Cross arm at the rear corner of a rover's suspension; two a year. It joins an upright leg to the steered wheel's mounting. Datum: the steering axis and the level plane on which the leg stands.

- The leg, a 40 mm square tube, stands on the plane 66 mm inboard of the axis.
- A 35 mm square tube lies on the plane over the axis, running fore and aft from 20 mm ahead at its foot (55 mm at its top) to 28 mm behind. It carries the steering servo.
- A bearing housing, 44 mm across and 40 mm long, sits against the underside of that tube, held by screws from inside the tube, and must come out downward.
- Below 41 mm the wheel's bracket turns.

Leg and servo tube are aluminium and joined for good. The wheel brings 125 N upward and up to 100 N sideways at the ground, 242 mm below the plane.

The housing has to pass through the arm, so the section left beside that hole governs. I choose 50 x 25 x 2 mm rectangular 6061 tube, laid flat. A 44.5 mm hole through top and bottom gives the housing 0.25 mm all round and still leaves both side walls whole, since they stand 46 mm apart.

Those two walls alone have a modulus of 417 mm³. The side force gives 100 × 0.23 = 23 N m, or 55 MPa, which welded 6061 can take. The 25 mm depth stays well above the turning bracket.

The arm is 116 mm long: 4 mm past the leg inboard and 8.5 mm past the servo tube outboard, so both can be fillet welded on their far sides. The servo tube's sides cross the opening, which leaves each a seam of about 6 mm in front and 11 mm behind. The arm is sawn square at both ends, then the opening is milled through both walls.

The part in OpenSCAD (millimetres):

```openscad
// Rear arm. x runs outboard from the steering axis, z up; z = 0 is the arm's
// mid-depth, 12.5 mm below the plane on which the leg stands.

$fn = 96;

ROCKER = 40;
ROCKER_X = 210;
REAR_X = 276;
REAR_ARM = [50, 25, 2];
REAR_ARM_END = 302;
HOUSING_D = 44;
HOUSING_HOLE = HOUSING_D + 0.5;
eps = 0.01;

module box_section(w, h, wall) {
    difference() {
        square([w, h], center = true);
        square([w - 2 * wall, h - 2 * wall], center = true);
    }
}

// A length of stock along x.
module tube(section, start, end) {
    translate([start, 0, 0])
        rotate([90, 0, 90])
            linear_extrude(end - start)
                box_section(section[0], section[1], section[2]);
}

difference() {
    tube(REAR_ARM, ROCKER_X - ROCKER / 2 - 4 - REAR_X, REAR_ARM_END - REAR_X);
    cylinder(d = HOUSING_HOLE, h = REAR_ARM[1] + 2 * eps, center = true);
}
```
